Inside a busway housing, an earth bar stands pressed against a live phase bar on one side and close to the metal wall on the other. It needs insulation of its own. Origin: the bar's centre; y along, z up.

- The bar is 60 high and 2 thick, with brushed edges, and straight from y -250 to 250, where the housing ends. Beyond that it may be bare.
- Two lugs, each 32 long, rise from its top edge at y ±64.5 and fold over. They must stay bare for their contacts.
- The phase bar has its own wrap. Between the two bars the insulation must hold at 690 V and an 8 kV impulse.
- Heat from the stack leaves through this insulation, so it must be thin and leave no air gap.
- The bar runs at about 60 °C. A 1 s earth fault may add 165 K.
- Make 3,000 a year.

Thin solid insulation suits a bar that is pressed between its neighbours, so I wrap it in polyester film. Two full turns of 0.2 make 0.4 on each face. With two layers, a pinhole in one is covered by the other.

The turns start and end under the bar's lower edge. A lap on a face would widen the stack and hold the bars apart along a line.

The sleeve is 500 long and stops at the housing's ends, since an earth bar needs no cover outside. At each lug the film is open along the top edge for 32.8, which is the lug plus 0.4 at either end. Both faces stay covered up to the bar's top, so the side toward the phase bar is unbroken.

A hot-melt lining bonds the film to the metal. A full earth fault would take the film well past its 130 °C class for a moment, which has to be tested.

CAD program (build123d, mm):

```python
"""Earth sleeve. The lugs, and the ends outside the housing, are bare"""

from build123d import *

HOUSING_L = 500
WALL = 3
SIDES = (-1, 1)
BAR_H = 60
BAR_T = 4
EARTH_T = 2
FILM = 0.4  # two full turns of 0.2 polyester, which start and end under the bar's lower edge: no lap adds to the stack's width
END_PITCH = 14  # pole pitch of the joint pack that takes the bars' ends outside the housing
KNEE_Y = 257.5
FAN_L = 35
BEND_R = 20
STACK_PITCH = BAR_T + 2 * FILM
STACK_W = 4 * STACK_PITCH + EARTH_T + 2 * FILM
STEP = {"PE": -2, "L3": -1, "L2": 0, "L1": 1, "N": 2}  # each pole's place, counted from the straight bar
THICK = {pole: EARTH_T if pole == "PE" else BAR_T for pole in STEP}
MIDDLE_X = STACK_W / 2 - 2.5 * STACK_PITCH
STACK_X = {pole: MIDDLE_X + step * STACK_PITCH + (BAR_T - THICK[pole]) / 2 for pole, step in STEP.items()}
FAN = {pole: MIDDLE_X + step * END_PITCH - STACK_X[pole] for pole, step in STEP.items()}
LIVE = ("L1", "L2", "L3", "N")
TAB_PITCH = 43
TAB_Y = {pole: (place - 1.5) * TAB_PITCH for place, pole in enumerate(LIVE)}
EARTH_Y = TAB_Y["N"]  # one lug at each end of the row of live tabs, so that a tilted plug-in box too meets earth first
EARTH_L = 32
ON_FLOOR = (Align.CENTER, Align.CENTER, Align.MIN)


def bar_section(pole, skin=0):
    """Flat bar, grown by a skin."""
    with BuildSketch() as section:
        if pole in LIVE:
            SlotOverall(BAR_H + 2 * skin, BAR_T + 2 * skin, rotation=90)
        else:
            Rectangle(EARTH_T + 2 * skin, BAR_H + 2 * skin)
            if skin:
                fillet(section.vertices(), skin)
    return section.sketch


def fanned_strip(pole, length, skin=0):
    """A pole's section, grown by a skin, along its path: straight in the housing, set out to the joint's pitch at both ends."""
    half = length / 2
    fan = FAN[pole] if STEP[pole] and half > KNEE_Y else 0
    with BuildPart() as strip:
        with BuildSketch(Plane.XZ.offset(half)):
            with Locations((fan, 0)):
                add(bar_section(pole, skin))
        if fan:
            with BuildLine():
                FilletPolyline((fan, -half), (fan, -KNEE_Y - FAN_L), (0, -KNEE_Y), (0, KNEE_Y), (fan, KNEE_Y + FAN_L), (fan, half), radius=BEND_R)
            sweep()
        else:
            extrude(amount=-length)
    return strip.part


with BuildPart() as film:
    add(fanned_strip("PE", HOUSING_L, FILM))
    add(fanned_strip("PE", HOUSING_L), mode=Mode.SUBTRACT)
    with Locations(*[(0, end * EARTH_Y, BAR_H / 2) for end in SIDES]):
        Box(STACK_PITCH, EARTH_L + 2 * FILM, WALL, align=ON_FLOOR, mode=Mode.SUBTRACT)

result = film.part
```
